To tension a rubber track, an M6 screw pushes a wheel bearing along the outer face of a steel frame plate, and this piece holds the screw and takes its thrust back into the plate. The screw's axis runs parallel to the plate, 9 mm off its face, with a nut 10 mm across flats bearing on each side of the piece; the thrust is up to 450 N, from two track runs at about 190 N each and the wheel's overhang. The bearing comes no closer than 10 mm in front, the wheel's pegs pass 43 mm off the plate, and 1,000 pieces a year must stand snow and wet grit.

The thrust acts 9 mm from the plate, so it loads the foot of the piece in bending. I cut it by laser from 5 mm S235, which welds directly to the frame plate and is painted with it.

The foot is 30 mm long. At 450 N the bending there is 450 × 9 / (30 × 5² / 6) = 32 MPa, which is low for this steel.

The lug stands 18 mm off the plate, twice the screw's distance, so the hole is in its centre. An M6 nut is 11.5 mm over its corners, which leaves about 3 mm of seat beyond it on the outer side. The hole is 6.6 mm and unthreaded, because the nuts take the thrust and lock the setting.

The two outer corners are rounded to 4 mm. The two at the foot stay square, so the weld runs its full length.

CAD program (CadQuery, mm):

```python
"""Take-up lug. The origin is on the screw's axis, z runs along the screw, and the frame plate's face is at y = -9."""

import cadquery as cq

SIDE_T = 5
TAKE_UP_HOLE = 6.6
TAKE_UP_Z = 9
TAKE_UP_LUG_L, TAKE_UP_LUG_R = 30, 4

result = (
    cq.Workplane("XY")
    .rect(TAKE_UP_LUG_L, 2 * TAKE_UP_Z)
    .extrude(SIDE_T)
    .edges("|Z and >Y")
    .fillet(TAKE_UP_LUG_R)
    .cut(cq.Workplane("XY").circle(TAKE_UP_HOLE / 2).extrude(SIDE_T))
)
```
